Design one half of a clamp that holds a drone's arm tube between two flat plates. Two equal halves close round the tube, and each arm has two such clamps, 82 mm apart. Datum: the tube's axis.

The tube is 31.75 mm outside with a 1.2 mm wall. The plates' inner faces lie 21 mm above and below the axis. Both have 4.5 mm holes for through bolts, 23 mm either side of the axis. At the inner clamp the tube has a 3.1 mm hole in its lowest line, by which the clamp must keep it from turning, so that the motor stands upright.

At full thrust the worst clamp takes 990 N across the tube. Along the tube, the outer clamp has the least room: from its middle, 4.8 mm is free inboard, up to screw heads on the lower plate, and 5.7 mm outboard, up to the plates' edge. It is used outdoors, in rain and pesticide. With sixteen halves a craft, we need 3,200 a year.

Both halves and both stations can share one part, so I make all sixteen the same. I mill it from 6061-T6 flat bar, which gives the half bore a true fit on the tube, then drill and ream in a jig.

The half is 60 mm wide and 8 mm along the tube. At 990 N the tube bears on it with 990 / (31.75 x 8) = 3.9 MPa, so 8 mm is ample. The metal over the bore is 5.1 mm thick, and about 4.9 mm remains between bore and bolt hole.

The mating faces stop 0.3 mm short of the axis. That leaves 0.6 mm between two halves, so the bolts grip the tube before the halves meet.

A 2.97 mm reamed hole runs from the plate's side to the bore. A 3 mm dowel pressed into it reaches into the tube's hole and clocks it. Only the lower half at the inner station needs the dowel; elsewhere the hole stays empty.

The model, in build123d:

```python
"""Root clamp. Half a clamp, its tube along Z; the plate lies on +y."""

from build123d import *

CLEAR = {3: 3.4, 4: 4.5, 5: 5.5, 6: 6.6}
BODY_GAP = 42
CLAMP_W = 60
CLAMP_T = 8
CLAMP_GAP = 0.6
CLAMP_BOLT_Y = 23
DOWEL_HOLE = 2.97
ARM_D = 31.75


def facing(at, way):
    """The place at a point whose z points along way."""
    return Plane(at, z_dir=way).location


with BuildPart() as part:
    with BuildSketch():
        with Locations((0, CLAMP_GAP / 2)):
            Rectangle(CLAMP_W, (BODY_GAP - CLAMP_GAP) / 2, align=(Align.CENTER, Align.MIN))
        Circle(ARM_D / 2, mode=Mode.SUBTRACT)
    extrude(amount=CLAMP_T / 2, both=True)
    with Locations(*[facing((side * CLAMP_BOLT_Y, BODY_GAP / 2, 0), (0, 1, 0)) for side in (-1, 1)]):
        Hole(CLEAR[4] / 2)
    with Locations(facing((0, BODY_GAP / 2, 0), (0, 1, 0))):
        Hole(DOWEL_HOLE / 2)

result = part.part
```
